Design the post that stiffens the left front corner of an oven cabinet, where a door of about 36 kg hangs. The corner is 1.52 mm sheet. 300 a year, indoors.

Measure x inwards from the left outer face, y back from the front, z from mid-height, in mm.

- Below: a base rail, web top at z −376.4, outer flange at x 3 to 6 up to z −354.5. The floor's front edge turns up to z −361.
- Above: roof sheet, underside at z 379.5, with edges turned down to z 361 along front and side.
- Hinge backing plates on the side wall: 6.35 thick, 70 high, y 3 to 48, centred at z 281 and −241.
- Lamp socket through the side wall at y 22, z −312, reaching x 14. Its 3.5 cable comes from the cabinet's inside.
- Lagging starts at x 43.

The door's centre of mass is 384 from the hinge axis, so each hinge sees 353 N × 384 / 522 = 260 N sideways, in a direction that turns with the door through 180°.

A 1.52 mm corner alone is an open section and would twist under the hinges' 260 N. The post is an L that closes it into a box, 19 × 58 mm, running from base rail to roof so that the door's load reaches both. It is laser-cut and folded from 3.04 mm S235, then welded to wall, rail and roof.

The box encloses the hinge plates and the lamp socket. Its long leg passes 9.6 mm inside the hinge plates and 3.5 mm from the end of the lamp socket; its short leg lies about 9 mm behind the plates. That leaves some 23 mm to the lagging.

Both ends are notched round their neighbours' edges: 25 mm high at the bottom, where the short leg is cut back 9.5 mm to clear the rail's flange and inside bend, and 20 mm high at the top for the roof's edges. A 20 mm hole opposite the socket lets its cable in.

CAD program (FreeCAD, mm):

```python
"""Hinge post. Here x runs from the cabinet's middle, so the left outer face is at x = -375; y and z are the brief's."""

import math

import FreeCAD as App
import Part
from FreeCAD import Vector

T = 1.52  # housing, door, racks
T_CHANNEL, CHANNEL_R = 3.04, 4  # rails and stiffeners
RELIEF = 0.5  # of a flange's end from the next bend
HALF_W = 375
HALF_H = 381
FLANGE = 20
RAIL_H = 25
POST_W, POST_D = 19, 58
RAIL_TOP = T + T_CHANNEL - HALF_H
CABINET_JACK = (22, -312)
JACK_D = 10
X = Vector(1, 0, 0)


def block(xs, ys, zs):
    """A box between limits."""
    return Part.makeBox(xs[1] - xs[0], ys[1] - ys[0], zs[1] - zs[0], Vector(xs[0], ys[0], zs[0]))


def corner_post():
    """Closes the left front corner into a box from rail to roof; its ends are coped round their flanges."""
    x, y, top = POST_W + T - HALF_W, POST_D + T, HALF_H - T
    left = T - HALF_W
    outer_r = CHANNEL_R + T_CHANNEL
    cx, cy = x - outer_r, y - outer_r  # centre of the bend

    def bend(r):
        d = r * math.sqrt(0.5)
        return [
            Vector(cx + r, cy, RAIL_TOP),
            Vector(cx + d, cy + d, RAIL_TOP),
            Vector(cx, cy + r, RAIL_TOP),
        ]

    def line(*points):
        return Part.makePolygon([Vector(u, v, RAIL_TOP) for u, v in points]).Edges

    edges = line((x, T), (x, cy))
    edges.append(Part.Arc(*bend(outer_r)).toShape())
    edges += line((cx, y), (left, y), (left, y - T_CHANNEL), (cx, y - T_CHANNEL))
    edges.append(Part.Arc(*reversed(bend(CHANNEL_R))).toShape())
    edges += line((x - T_CHANNEL, cy), (x - T_CHANNEL, T), (x, T))
    profile = Part.Face(Part.Wire(edges))
    post = profile.extrude(Vector(0, 0, top - RAIL_TOP))

    for ends, side in (((RAIL_TOP, RAIL_TOP + RAIL_H), POST_W / 2), ((top - FLANGE, top), 2 * T + RELIEF)):
        post = post.cut(block((-HALF_W, T + side - HALF_W), (T, y), ends))
        post = post.cut(block((-HALF_W, x), (T, 3 * T + RELIEF), ends))
    return post


jack = Part.makeCylinder(JACK_D, 2 * POST_W, Vector(T - HALF_W, *CABINET_JACK), X)

result = corner_post().cut(jack).removeSplitter()
Part.show(result)
```
